Keep the welding current out of the robot. This part sits between the robot's steel tool flange and the metal ring and mount that carry the torch, which may be live.

Datum: the tool flange's front face and axis. The flange has an 80 mm rim, four M6 threads on 63 mm, and a 6 mm dowel on the same circle that stands out 5 mm. The ring in front has a 50 mm bore to be centred by, is 100 mm across but for a lug that reaches 60 mm from the axis, and is clocked by a second 6 mm dowel, opposite the first. Insulated M6 screws clamp the whole stack. The wrist's housing, 120 mm across, stands still 5 mm behind the datum while the flange turns.

A 32 mm water-cooled hose runs through the centre. For zeroing, a 4 mm gauge pin must pass at radius 53 mm, a quarter turn clockwise from the flange's dowel as seen from the torch. Load: 6 kg and 12 N m. 400 a year.

It has to insulate and still hold a torch square under clamping screws, so I want something stiffer than ordinary plastic. Phenolic laminate rod does both, and nearly every surface is round, so it is turned.

The body is 13 mm thick between the two metal faces. Its 116 mm diameter reaches beyond the round part of the ring, and at the back a skirt 3 mm deep fits over the flange's 80 mm rim. That centres the adapter, lengthens the path around the edge, and leaves 2 mm to the standing housing. At the front a 3 mm spigot, 49.96 mm in diameter, centres the ring.

The two dowel holes are blind, 6 mm deep, one from each side. A single through dowel would have bridged the insulation. The bore is 36 mm for the 32 mm hose. Four 6.6 mm holes pass the screws, and a 4 mm hole at radius 53 takes the gauge pin.

The model, in build123d:

```python
"""Torch adapter."""

import math
from collections import namedtuple
from build123d import *

FLANGE_X = 112
RANGE_2 = (-80, 135)
RANGE_3 = (-81, 155)


def on_x(x, y=0, z=0, way=1):
    return Plane((x, y, z), (0, 1, 0), (way, 0, 0))


def on_z(z, x=0, y=0, way=1):
    return Plane((x, y, z), (1, 0, 0), (0, 0, way))


def polar(radius, angle, u=0, v=0):
    return u + radius * math.cos(math.radians(angle)), v + radius * math.sin(math.radians(angle))


def ring(circle, count, start=0):
    return [polar(circle / 2, start + 360 * k / count) for k in range(count)]


LEAD_IN = 0.6
PLAY = 0.04
CLEARANCE = {3: 3.4, 4: 4.5, 5: 5.5, 6: 6.6, 8: 9, 10: 11, 12: 13.5, 16: 18}
COUNTERBORE = {3: 6.5, 4: 8, 5: 10, 6: 11, 8: 15, 10: 18, 12: 20}
Bolts = namedtuple("Bolts", "d length on spots grip way", defaults=(1,))
Bumper = namedtuple("Bumper", "d tall thread stud")
Stop = namedtuple("Stop", "radius lug angle range bumper block dowel")
BUMPER_2 = Bumper(45, 40, 10, 12)
BUMPER_3 = Bumper(30, 25, 6, 8)
STOP_2 = Stop(146, 50, 110, RANGE_2, BUMPER_2, (40, 46, 45), (31, 0))
STOP_3 = Stop(97, 36, -100, RANGE_3, BUMPER_3, (52, 30, 30), (8, 0))
GAUGE = {1: 5, 2: 8, 3: 5, 4: 5, 5: 4, 6: 4}
ZERO = {1: (0, 144.5), 2: polar(STOP_2.radius, STOP_2.angle), 3: polar(89, STOP_3.angle), 4: polar(78, 228), 5: (-42.5, 0), 6: (0, -53)}
DOWEL = 6
TOOL_RIM = 80
TOOL_PIN = [(31.5, 0)]
ADAPTER_END = 125
ADAPTER_D = 116
TORCH_PILOT = 50
TORCH_BORE = 36
RING_PIN = [(-31.5, 0)]
RING_DOWEL_DEPTH = 6
TOOL_SCREWS = Bolts(6, 45, on_x(FLANGE_X + 35), ring(63, 4, 45), 35)


def half_section(outline, on):
    """The (radius, height) outline about the plane's normal. A third value breaks that corner: a chamfer, or a radius if it is negative."""
    points = [Vector(*p[:2]) for p in outline]
    with BuildSketch(Plane(on.origin, on.x_dir, -on.y_dir)) as half:
        with BuildLine():
            ends = []
            for k, corner in enumerate(points):
                back, ahead = (points[k - 1] - corner).normalized(), (points[(k + 1) % len(points)] - corner).normalized()
                size = outline[k][2] if len(outline[k]) > 2 else 0
                reach = size if size >= 0 else -size / math.tan(math.radians(back.get_angle(ahead)) / 2)
                ends.append((corner + back * reach, corner + ahead * reach))
                if size > 0:
                    Line(*ends[-1])
                elif size < 0:
                    TangentArc(*ends[-1], tangent=-back)
            for k in range(len(ends)):
                Line(ends[k - 1][1], ends[k][0])
        make_face()
    return half.sketch


def turned(outline, on=Plane.XY, mode=Mode.ADD):
    revolve(half_section(outline, on), Axis(on.origin, on.z_dir), mode=mode)


def places(bolts, piece=Location()):
    """Where the heads bear, z toward the head; as seen from a piece that stands at the place given."""
    return [piece.inverse() * bolts.on.location * Pos(*spot) * Rot(180 * (bolts.way < 0), 0, 0) for spot in bolts.spots]


def cut_at(spots, outline):
    with BuildPart() as tool:
        turned(outline)
    with Locations(*spots):
        add(tool.part, mode=Mode.SUBTRACT)


def drilled(bolts, piece=Location(), sunk=0):
    """The clearance holes for these screws, counterbored so deep."""
    r, big = CLEARANCE[bolts.d] / 2, COUNTERBORE.get(bolts.d, 0) / 2
    cut_at(places(bolts, piece), [(0, -bolts.grip - 0.5), (r, -bolts.grip - 0.5), (r, 0)] + ([(big, 0), (big, sunk), (0, sunk)] if sunk else [(0, 0)]))


def holes(on, spots, d, depth):
    cut_at([on.location * Pos(*spot) for spot in spots], [(0, 0), (d / 2, 0), (d / 2, -depth), (0, -depth)])


def reamed(on, spots, d, depth, run_out=1):
    """Blind dowel holes, with the drill's run-out and point."""
    core = d / 2 - 0.1
    step = [(core, -depth), (core, -depth - run_out)] if run_out else []
    cut_at([on.location * Pos(*spot) for spot in spots], [(0, 0), (d / 2, 0), (d / 2, -depth), *step, (0, -depth - run_out - core * math.tan(math.radians(20)))])


AT_ADAPTER = on_x(FLANGE_X).location

top, pilot = ADAPTER_END - FLANGE_X, (TORCH_PILOT - PLAY) / 2
with BuildPart() as adapter:
    turned([(TORCH_BORE / 2, 0), (TOOL_RIM / 2, 0), (TOOL_RIM / 2, -3, LEAD_IN), (ADAPTER_D / 2, -3, 1), (ADAPTER_D / 2, top, 2), (pilot, top), (pilot, top + 3, LEAD_IN), (TORCH_BORE / 2, top + 3)])
    drilled(TOOL_SCREWS, AT_ADAPTER)
    reamed(on_z(0, way=-1), TOOL_PIN, DOWEL, RING_DOWEL_DEPTH)
    reamed(on_z(top), RING_PIN, DOWEL, RING_DOWEL_DEPTH)
    holes(on_z(top), [ZERO[6]], GAUGE[6], top + 3)

result = adapter.part
```
